- Carries a chain wheel at the top of a hoist. The chain turns through 90 degrees over it.
- Datum: the chain's middle plane, 0, positive toward the supporting beam.
- Support: a boss of 30 mm bore and 45 mm outside diameter, welded into the beam from 35 to 115.
- Wheel: its bearing's inner sleeve has a 30 mm bore and reaches from -10 to 35. It must be clamped against the boss.
- An M20 washer, 3 mm thick, and a thin M20 nut, 10 mm high, close the free end.
- Chain pull: 4 kN standing, 8 kN at the drive's peak.
- Indoors, in dust.
- 160 a year.

Two runs at right angles load the wheel with 1.41 x 8 = 11.3 kN, and the boss begins 35 mm away. That is 396 N m. A full shank of 29.9 mm takes it at 151 MPa, well below C45's yield. The thread lies beyond the wheel and sees none of this bending.

The axle is turned from bar. A head of 35 x 5 mm rests on the boss's outer face. The shank stops at -9, 1 mm inside the sleeve, so the washer presses on the sleeve and not on the shank. The nut then clamps sleeve and boss together. With a plain round head no spanner could hold the axle while the nut is turned, since the shank has 0.1 mm of play in the boss. So two flats, 32 mm apart, are milled across the head. Each is 14 mm wide, and the head still laps the edge of the bore by 1 mm there.

A relief, 16.4 mm in diameter and 4 mm wide, lets the M20 thread run out before the shoulder. The end is chamfered to start the nut, and zinc plating keeps rust off.

The model, in FreeCAD:

```python
"""Idler axle. Its nut draws the idler's sleeve against the boss, and the full shank carries the chain's pull."""

import FreeCAD as App
import Part
from FreeCAD import Vector

X_OUT = 1120
HOIST_CHAIN_X = 1005
AXLE_D = 30
AXLE_HEAD = (35, 5)
AXLE_FLATS = 32  # across the head, for the spanner that holds the axle


def turned(profile):
    """A round piece about Z, from its half section (radius, z)."""
    points = [Vector(x, 0, z) for x, z in profile]
    face = Part.Face(Part.makePolygon(points + points[:1]))
    return face.revolve(Vector(0, 0, 0), Vector(0, 0, 1), 360)


AXLE_SHANK, AXLE_THREAD, AXLE_RELIEF = (-9, X_OUT - HOIST_CHAIN_X), 18, (16.4, 4)

(z0, z1), r, (head, height) = AXLE_SHANK, AXLE_D / 2 - 0.05, AXLE_HEAD
tip, neck, relief = z0 - AXLE_THREAD, AXLE_RELIEF[0] / 2, z0 - AXLE_RELIEF[1]
axle = turned([(0, tip), (8.5, tip), (10, tip + 1.5), (10, relief), (neck, relief), (neck, z0), (r - 1, z0), (r, z0 + 1), (r, z1),
               (head / 2, z1), (head / 2, z1 + height - 1), (head / 2 - 1, z1 + height), (0, z1 + height)])

flat = head - AXLE_FLATS
for side in (-1, 1):
    corner = Vector(-head / 2, side * head / 2 - flat / 2, z1 - height / 2)
    axle = axle.cut(Part.makeBox(head, flat, 2 * height, corner))

result = axle
Part.show(result)
```
